Two small muscle sensors are worn on a patient's forearm. Each needs an upper housing half. Datum: the skin side of the sensor, z outward.

1. The lower half is an oblong with round ends, 37 x 19 mm, whose rim lies at z = 2.5 mm. The halves are joined for good.
2. The circuit board, 31 x 13 mm with round ends, lies level with that rim. Allow 4 mm above it for its parts.
3. A 2 mm lead leaves at one end, on the long axis, at z = 4.6.
4. A label of 26 x 9 mm with round ends names the muscle.
5. The closed housing is no more than 10 mm high and must not catch on a sleeve.
6. It is wiped with disinfectant.
7. 300 a year.

At 300 a year a mould for so small a cap is hard to justify, so it is printed in PA12 powder, smoothed and painted to seal the surface.

Its outline repeats the lower half's. It rises to z = 8.5, and the upper edge is rounded to 4 mm so that a sleeve slides over it. The cavity is 0.6 mm longer and wider than the board and 4.2 mm deep. That leaves walls of 2.7 mm at the joint, a broad face for glue, and a roof of 1.8 mm. At the rounded shoulder about 1.4 mm remains. The thinnest place is the 1 mm between the lead's hole and the joint, which the lower half backs once it is glued.

The label sits in a recess 0.3 mm deep, so that wiping does not lift its edge. The recess is 26.6 x 9.6 mm, which clears the label by 0.3 mm all round. One of the label's own size leaves it no play, so print and paint can hold its edge up. The flat left inside the rounding is 29 x 11 mm, which just frames the recess.

The lead's hole is 2.2 mm across and lies wholly in this half. The joint runs 1 mm below it, so glue on the rim alone does not reach the lead. The same glue is therefore also run into the hole, all round the lead, to grip it and seal it.

CAD program (CadQuery, mm):

```python
"""Pod cap."""

import cadquery as cq

POD_L = 37
POD_W = 19
POD_H = 8.5
POD_SEAM = 2.5
POD_BOARD = (31, 13)

POD_LEAD = (-POD_L / 2, 0, 4.6)


def make_pod_cap():
    cap = (
        cq.Workplane("XY")
        .workplane(offset=POD_SEAM)
        .slot2D(POD_L, POD_W)
        .extrude(POD_H - POD_SEAM)
        .faces(">Z")
        .edges()
        .fillet(4)
    )
    pocket = (
        cq.Workplane("XY")
        .workplane(offset=POD_SEAM)
        .slot2D(POD_BOARD[0] + 0.6, POD_BOARD[1] + 0.6)
        .extrude(POD_H - POD_SEAM - 1.8)
    )
    # recess for the muscle's label, 0.3 clear all round
    recess = cq.Workplane("XY").workplane(offset=POD_H).slot2D(26.6, 9.6).extrude(-0.3)
    lead = cq.Workplane("YZ", origin=POD_LEAD).workplane(offset=-0.5).circle(2.2 / 2).extrude(4)
    return cap.cut(pocket).cut(recess).cut(lead)


result = make_pod_cap()
```
